The first link of a rover's arm, one a year, carries two servos with 40.4 x 20 mm cases and ear holes 49.5 x 10 mm apart; from the shoulder axis, x along the arm, y left, z up, the first has its output on that axis pointing left, ears at y 8 to 10.5 and its case from x −30.3 to 10.1, and an M3 bearing screw enters opposite at y −27.5. The second has its output along the x axis, ears at x 52 to 54.5 and its case from z −10.1 to 30.3, and drives a wrist whose bearing housing is screwed on at x 69, with holes 15 x 32 mm apart round a 23 mm bore; from x 66.6 on, the wrist turns 90° each way round this housing, outside a radius of 22.3 mm. The link swings from −55° to 65° between cheeks at y 22.6 and −30, with a foot 41 mm behind the axis (33.5 mm below y −9, and 27 mm below y −24.7); it holds 0.6 N m, 2 N m at a stall, and cables run along its top.

Both servos should come out without taking the link apart, so it is an open cradle, printed in PETG on its floor.

The shoulder servo drops in from above. Its ears lie against an 8 mm plate with a window open at the top. A 2 N m stall puts 2 / 0.0495 = 40 N on each pair of ear screws. The plate's tail ends at a radius of 39.3 mm, 1.7 mm clear of the foot. Opposite, a 5 mm wall holds an M3 insert for the bearing screw.

The second servo stands upright with its ears against a solid frame from x 54.5 to 66. A 3 mm pad on the frame's front brings the bearing housing to x 69.

A 3.5 mm floor and one 4.5 mm side wall join the two ends; the other side has only a rib 10 mm high. An 8 x 9 mm hole in the floor passes the second servo's lead with its plug. The tops of wall and frame take the screws of the cable guides.

CAD program (build123d, mm):

```python
"""Upper arm. Cradles the shoulder servo, which lies along it, and the roll servo, which stands across it."""

from build123d import *

FIT = 0.2
LEAD_IN = 0.5
CASE_L, CASE_W, CASE_UP, CASE_DOWN, CASE_AX = 40.4, 20, 10, 30, 10.1
EAR_T = 2.5
EAR_PITCH = (49.5, 10)
COLLAR_H = 1.6
SPLINE_H = 3.8
CASE_MID = CASE_AX - CASE_L / 2
SPLINE_TOP = CASE_UP + COLLAR_H + SPLINE_H
HORN_TOP = SPLINE_TOP + 1.2
ROLL_X = 52
SERVO_Y = 8  # the shoulder servo's ears
PLATE, HOLDER_T, GAP = 5, 8, 0.5
HOLDER_Y = SERVO_Y + EAR_T
IDLER_Y = SERVO_Y - CASE_DOWN - GAP - PLATE  # outer face of the idler's wall
IDLER_R = 9
TAIL_R = 39.3
DISC_R = 21
UPPER_FLOOR, UPPER_END, UPPER_TOP, UPPER_SIDES = (-22, -18.5), 66, 38.5, (-15, 13.5)
NOTCH, NOTCH_Z = (5, 2, 1.6), -16  # in the upper arm's near side, at the roll servo's lower ear
GUIDE_X = 28
GUIDE_L = 12
ROLL_BEARING = (17, 26, 5)
ROLL_RINGS = (19.9, 23)
ROLL_FLOAT = 0.5
HOUSING_D = 32
HOUSING_SEAT = 5.1
HOUSING_PITCH = (15, 32)
HOUSING_EAR = 4
HOUSING_GRIP = 4.5
ROLL_BEARING_X = ROLL_X + HORN_TOP + ROLL_FLOAT
NOSE_X = ROLL_BEARING_X + ROLL_BEARING[2] - HOUSING_SEAT
INSERT_D = 4  # hole of an M3 heat-set insert
X, Y, Z = Vector(1, 0, 0), Vector(0, 1, 0), Vector(0, 0, 1)
UP, DOWN = (Align.CENTER, Align.CENTER, Align.MIN), (Align.CENTER, Align.CENTER, Align.MAX)


def at(point, z=Z, x=None):
    """A place whose z points the given way."""
    return Location(Plane(origin=point, z_dir=z, x_dir=x or (Y if abs(z.X) > 0.9 else X)))


def grid(pitch, centre=(0, 0)):
    return [(centre[0] + i * pitch[0] / 2, centre[1] + j * pitch[1] / 2) for i in (-1, 1) for j in (-1, 1)]


def side(y):
    """The plane of a link's side view; extrusions run from it toward -y."""
    return Plane.XZ.offset(-y)


def block(xs, ys, zs, mode=Mode.ADD):
    with Locations((sum(xs) / 2, sum(ys) / 2, sum(zs) / 2)):
        Box(*(abs(b - a) for a, b in (xs, ys, zs)), mode=mode)


def holes(places, d, depth, start=0):
    """Holes along the shanks of the screws at these places, from start to depth under their heads."""
    with Locations(*[place * Pos(0, 0, -start) for place in places]):
        Cylinder(d / 2, depth - start, align=DOWN, mode=Mode.SUBTRACT)


PITCH_SEAT, ROLL_SEAT = at((0, SERVO_Y, 0), Y, X), at((ROLL_X, 0, 0), X, -Z)
EAR_HOLES = [at((x, y, 0), -Z) for x, y in grid(EAR_PITCH, (CASE_MID, 0))]
IDLER = at((0, IDLER_Y, 0), -Y)
NOSE = at((NOSE_X, 0, 0), X)
HOUSING_HOLES = [Pos(x, y, HOUSING_GRIP) for x, y in grid(HOUSING_PITCH)]
GUIDES = [Pos(GUIDE_X, 0, CASE_L - CASE_AX + FIT), Pos(UPPER_END - GUIDE_L / 2, 0, UPPER_TOP)]
GUIDE_HOLES = [Pos(k * 3, UPPER_SIDES[0] + 2.3, 2) for k in (-1, 1)]
GUIDE_SCREWS = [p * q for p in GUIDES for q in GUIDE_HOLES]


def servo_seat(seat, up, open_to=0):
    """The window for a servo's top, open to one side if open_to is 1 or -1, and the pilots of its ear screws."""
    reach = 2 * CASE_W * open_to
    with Locations(seat * Pos(CASE_MID, reach / 2, EAR_T)):
        Box(CASE_L + GAP, CASE_W + GAP + abs(reach), up, align=UP, mode=Mode.SUBTRACT)
    with BuildSketch(mode=Mode.PRIVATE) as entry:
        Rectangle(CASE_L + GAP + 2 * LEAD_IN, CASE_W + GAP + abs(reach) + 2 * LEAD_IN)
    extrude(seat * Pos(CASE_MID, reach / 2, EAR_T) * entry.sketch, amount=LEAD_IN + 0.1, taper=45, mode=Mode.SUBTRACT)
    holes([seat * p for p in EAR_HOLES], 2.4, EAR_T + HOLDER_T + GAP)


def housing_outline():
    with BuildSketch() as outline:
        Circle(HOUSING_D / 2)
        RectangleRounded(*[pitch + 2 * HOUSING_EAR for pitch in HOUSING_PITCH], HOUSING_EAR)
    return outline.sketch


(low, floor), (far, near), frame = UPPER_FLOOR, UPPER_SIDES, ROLL_X + EAR_T
wall, top, window = -CASE_W / 2 - GAP, GUIDES[0].position.Z, ROLL_X + CASE_UP + COLLAR_H + 0.3
with BuildPart() as arm:
    with BuildSketch(side(HOLDER_Y + HOLDER_T)):
        Circle(DISC_R)
        Polygon((-TAIL_R, 10), (-TAIL_R, -16), (-IDLER_R, low), (DISC_R + 3, low), (DISC_R, 0), (0, 10), align=None)
        Circle(TAIL_R, mode=Mode.INTERSECT)
    extrude(amount=HOLDER_T)
    servo_seat(PITCH_SEAT, HOLDER_T, -1)
    with BuildSketch(Plane.XY.offset(low)):
        Polygon((-IDLER_R, IDLER_Y), (DISC_R, IDLER_Y), (GUIDE_X, far), (frame, far), (frame, near), (-IDLER_R, near), align=None)
    extrude(amount=floor - low)
    block((0, frame), (HOLDER_Y, near), (low, -12))
    with BuildSketch(side(IDLER_Y + PLATE)):
        Circle(IDLER_R)
        Polygon((-IDLER_R, 0), (-IDLER_R, low), (DISC_R, low), (DISC_R, -14), (IDLER_R, -10), (IDLER_R, 0), align=None)
    extrude(amount=PLATE)
    with BuildSketch(side(wall)):
        Polygon((IDLER_R, low), (frame, low), (frame, top), (GUIDE_X - GUIDE_L / 2, top), (DISC_R, -11), (IDLER_R, -11), align=None)
        with Locations((40, 6)):
            SlotOverall(28, 14, rotation=90, mode=Mode.SUBTRACT)
    extrude(amount=wall - far)
    block((frame, UPPER_END), UPPER_SIDES, (low, UPPER_TOP))
    fillet(arm.edges().filter_by(Axis.Y).group_by(Axis.Z)[-1], 0.8)
    servo_seat(ROLL_SEAT, window - frame)
    extrude(NOSE * housing_outline(), amount=NOSE_X - UPPER_END, dir=-X)
    holes([NOSE], ROLL_RINGS[1], NOSE_X - window)
    holes([NOSE * p for p in HOUSING_HOLES], 2, HOUSING_GRIP + 6)
    block((frame, frame + NOTCH[0]), (near - NOTCH[1], near), (NOTCH_Z - NOTCH[2] / 2, NOTCH_Z + NOTCH[2] / 2), Mode.SUBTRACT)
    block((ROLL_X - CASE_DOWN, ROLL_X - CASE_DOWN + 8), (-4.5, 4.5), UPPER_FLOOR, Mode.SUBTRACT)  # the roll servo's lead and plug pass here
    holes([IDLER], INSERT_D, PLATE)
    holes(GUIDE_SCREWS, 1.6, 7)

result = arm.part
```
